In a benchtop spectrophotometer a stepper turns a carousel of cuvettes, which users lift off to rinse. This part joins the two. Heights are in mm above the motor's face.

- **Shaft:** 5 across, up to 18. A flat from 4 upward leaves 4.5 and faces 0°.
- **Carousel:** underside at 49.5, bore 10.1, top at 62, where an M6 nut presses on it. A 3 mm pin, 16 long, drives it through a 3.2 hole, 9 out at 180°.
- Put down off that pin, it must stand too high for the nut to start.
- **Home:** a 2.5 mm pin, 10 long, at 90°, passes a sensor's slot between 7 and 12. The sensor comes within 10.2 of the axis and is 15.5 high.
- **Beam:** at 32, its near edge 13.5 from the axis.
- **Load:** 3 N down on a cuvette, 43 out.
- **Surroundings:** splashes of water and 70% ethanol; no bright surfaces.
- 2,000 a year.

The hub is a turned post of 6061-T6, anodised black against splashes and stray light.

Its bore is 5.02 and takes 11 mm of shaft. An inner shoulder stands on the shaft's end and sets the height, and an M3 screw bears on the flat. Play of 0.02 over 11 lets a cell 43 out move by only 0.08.

The body is 25 across, which leaves 2 of metal outside the drive pin and 1 to the beam. Below it a neck of 18 passes the sensor with 1.2 to spare, and ends 1.5 above it. The home pin sits in this neck.

The spigot is 9.9 across and 11.5 long, while the carousel is 12.5 deep there, so the nut clamps the carousel and not the metal.

The drive pin's hole is 6 deep, and the pin stands about 10.2 proud. A carousel resting on it has its top at 72.2. The stud ends at 70.5, so the nut finds no thread.

The model, in build123d:

```python
"""Carousel hub. Here z = 0 is its foot, 7 above the motor's face.

RAIL, DECK, HUB_FOOT, SET_SCREW_Z and INDEX_Z are levels in the instrument, where the motor's face is at 53.
"""

from build123d import *

WALL = 3
DRAFT = 1
RAIL = 105
DECK = 56
SHAFT_END = 18
DISC = 2.5
HUB_D, HUB_NECK, HUB_BORE, HUB_FOOT, SPIGOT, DRIVE_PIN, SET_SCREW_Z = 25, (18, 10), 5.02, 60, 10, 9, 66
HUB_STEP = DECK - WALL + SHAFT_END - HUB_FOOT  # the bore's shoulder stands on the shaft's end
DRIVE_SEAT, INDEX_SEAT, INDEX_Z = 2.97, 2.48, 62.7  # for pins of 3 and 2.5
HUB_PROFILE = [(4.6, 63.5), (6, 62.8), (6, 56), (4.6, 56), (4.6, 54), (SPIGOT - 0.9, 54), (SPIGOT - 0.1, 53.4), (SPIGOT - 0.1, 42.5), (HUB_D, 42.5)]


def outline(points, r=0):
    wire = Wire.make_polygon(points)
    face = Face(wire.fillet_2d(r, wire.vertices()) if r > 0 else wire)
    return face if face.normal_at().Z > 0 else outline(points[::-1], r)


def disc(d, x=0, y=0):
    return Face(Wire.make_circle(d / 2, Plane((x, y, 0))))


def drafted(face, z0, z1, draft=DRAFT):
    """The outline drawn from level z0 to z1, narrowing on the way by the draft."""
    solid = Solid.extrude(face.face().moved(Pos(0, 0, z0)), (0, 0, z1 - z0))
    sides = [f for f in solid.faces() if abs(f.normal_at().Z) < 0.5]
    return solid.draft(sides, Plane((0, 0, z0), z_dir=(0, 0, z1 - z0)), draft) if draft else solid


def pocket(face, z0, z1, draft=0):
    add(drafted(face, z0, z1, draft), mode=Mode.SUBTRACT)


def across(face, y0=-260, y1=260):
    """An outline in x and z, drawn along y."""
    return Solid.extrude(face.face().moved(Pos(0, y0) * Plane.XZ.location), (0, y1 - y0, 0))


def turned(profile):
    with BuildSketch(Plane.XZ) as s:
        add(outline([(d / 2, z) for d, z in profile]))
    revolve(s.sketch, Axis.Z)


seat = RAIL - DISC - HUB_FOOT
with BuildPart() as p:
    turned([(0, HUB_PROFILE[0][1]), *HUB_PROFILE, (HUB_D, HUB_NECK[1]), HUB_NECK, (HUB_NECK[0], 0),
            (HUB_BORE, 0), (HUB_BORE, HUB_STEP), (4, HUB_STEP), (4, HUB_STEP + 2), (0, HUB_STEP + 3.2)])
    pocket(disc(DRIVE_SEAT, -DRIVE_PIN), seat, seat - 6)
    add(across(disc(INDEX_SEAT, 0, INDEX_Z - HUB_FOOT), HUB_NECK[0] / 2 - 5, HUB_D), mode=Mode.SUBTRACT)
    with BuildSketch(Plane.YZ), Locations((0, SET_SCREW_Z - HUB_FOOT)):
        Circle(1.5)
    extrude(amount=HUB_D, mode=Mode.SUBTRACT)

result = p.part
```
